- Holds the free-swivelling nose wheel of a toy car.
- Datum: the vertical swivel axis, at the floor.
- Above: a steel pin, 1.5 mm thick with a knurled tip, ends 11.9 mm up and must be fixed to the fork. The underside of its bearing, which doesn't turn, is 16.0 mm up.
- Wheel: 10.6 mm across, with a hub 2.3 mm wide. Its 2.8 mm nylon stubs end 4.0 mm either side of its middle. The axle is 5.3 mm up and 2 mm behind the swivel axis.
- The wheel goes in without tools or extra parts, and turns freely.
- It carries up to 0.26 N when rolling, and the toy's whole 0.62 N if set down on its nose; falls of 1 m.
- 50,000 a year.

The wheel has to snap in and then run, which suits acetal: it springs back and slides well on nylon. Each leg has a keyhole eye of 3.05 mm, giving the stub 0.25 mm of play, above a throat of 2.2 mm. The 2.8 mm stub springs the throat open and can't drop out by itself. Below, the mouth widens to 3.0 mm to guide it in.

The slot between the legs is about 2.9 mm wide at the axle, so the hub has 0.3 mm on each side. The legs' outer faces are recessed by 1.1 mm, which evens out the wall. Two slides in the mould form the eyes and the recesses.

The pin is pressed into a 1.44 mm hole, 3.6 mm deep. To get that depth over the wheel, a boss reaches down into the slot and stops 0.5 mm above the tread. A collar on top leaves 0.5 mm to the bearing.

CAD program (CadQuery, mm):

```python
"""Caster fork."""

import math
import cadquery as cq

DRAFT = 1.0
LEAD_IN = 0.3
PIN_GRIP = 0.06  # knurled steel pins in plastic
WHEEL_D = 10.6
EYE_D = 3.05
THROAT = 2.2
MOUTH = 3.0
LEG_GAP = 2.7
LEG_END = 2.3
AXLE_Z = WHEEL_D / 2
TRAIL = 2  # from the swivel to the axle; the pin's friction takes 0.8 of this lever when dry and 0.3 when greased
FORK_SPAN, FORK_W, FORK_ROOT, FORK_TOP, PANEL_RIM, PANEL_DEPTH, PIN_MARK = 7.6, 6.3, 13.4, 15, 0.8, 1.1, 1.5
PIN_D = 1.5
PIN_FOOT = 11.9
COLLAR_D = 3.3
COLLAR_TOP = 15.5


def tan(angle):
    return math.tan(math.radians(angle))


def turned(profile):
    """A profile of (radius, z), revolved about z."""
    return cq.Workplane("XZ").polyline(profile).close().revolve(360, (0, 0, 0), (0, 1, 0))


def post(d, root, tip, draft=DRAFT):
    """A round post, d across at its tip, that thickens toward its root."""
    return turned([(0, root), (d / 2 + abs(tip - root) * tan(draft), root), (d / 2, tip), (0, tip)])


def block(width, length, root, tip, radius=0, draft=DRAFT):
    """A rib or pocket, width by length at its tip, that widens toward its root."""
    sections = []
    for z, more in ((root, abs(tip - root) * tan(draft)), (tip, 0)):
        section = cq.Sketch().rect(width + 2 * more, length + 2 * more)
        if radius:
            section = section.vertices().fillet(radius + more)
        sections.append(section.moved(cq.Location((0, 0, z))))
    return cq.Workplane("XY").placeSketch(*sections).loft(ruled=True)


def hole(d, mouth, end, lead_in=LEAD_IN):
    """A cored hole along z with a chamfer at its mouth."""
    way = math.copysign(lead_in, end - mouth)
    return turned([(0, mouth), (d / 2 + lead_in, mouth), (d / 2, mouth + way), (d / 2, end), (0, end)])


def keyhole(start, end):
    """The eye that the nose wheel's stubs snap into, along x about the axle."""
    neck = math.sqrt(EYE_D ** 2 - THROAT ** 2) / 2
    plane = cq.Workplane("YZ", origin=(start, 0, 0))
    throat = (
        plane.polyline([(-THROAT / 2, 0), (-THROAT / 2, -neck - 0.3), (-MOUTH / 2, -LEG_END), (-MOUTH / 2, -LEG_END - 1),
                        (MOUTH / 2, -LEG_END - 1), (MOUTH / 2, -LEG_END), (THROAT / 2, -neck - 0.3), (THROAT / 2, 0)])
        .close()
        .extrude(end - start)
    )
    return cq.Workplane("YZ", origin=(start, 0, 0)).circle(EYE_D / 2).extrude(end - start).union(throat)


def leg(span, width, root, top, eye):
    """Two lugs for a wheel on a block that reaches up to top; the axle lies along x."""
    end = AXLE_Z - LEG_END
    return (
        block(span, width, top, end, 0.7, 0.6)
        .faces("<Z").edges().chamfer(0.4)
        .cut(block(LEG_GAP, 2 * width, end - 1, root, draft=0.6))
        .cut(eye(-span, span).translate((0, 0, AXLE_Z)))
    )


def fork_panel():
    """The recess in the outer face of the fork's +x leg, with the mark of its ejector pin."""
    floor, top = FORK_SPAN / 2 - PANEL_DEPTH, FORK_TOP - PANEL_RIM
    eye_rim = (
        cq.Workplane("YZ", origin=(floor, TRAIL, AXLE_Z))
        .circle(EYE_D / 2 + PANEL_RIM)
        .extrude(2 * PANEL_DEPTH)
    )
    pin_mark = (
        cq.Workplane("YZ", origin=(floor, TRAIL, (AXLE_Z + top) / 2 + 0.3))
        .circle(PIN_MARK / 2)
        .extrude(-0.15)
    )
    return (
        cq.Workplane("YZ", origin=(floor, TRAIL, (AXLE_Z + 1.2 + top) / 2))
        .rect(FORK_W - 2 * PANEL_RIM, top - AXLE_Z - 1.2)
        .extrude(2 * PANEL_DEPTH)
        .cut(eye_rim)
        .union(pin_mark)
    )


fork = (
    leg(FORK_SPAN, FORK_W, FORK_ROOT, FORK_TOP, keyhole)
    .translate((0, TRAIL, 0))
    .cut(fork_panel())
    .cut(fork_panel().mirror("YZ"))
    .union(post(COLLAR_D, FORK_TOP, COLLAR_TOP))
    .union(post(COLLAR_D - 0.1, FORK_TOP, PIN_FOOT - 0.8))
    .cut(hole(PIN_D - PIN_GRIP, COLLAR_TOP, PIN_FOOT, 0.2))
)

result = fork
```
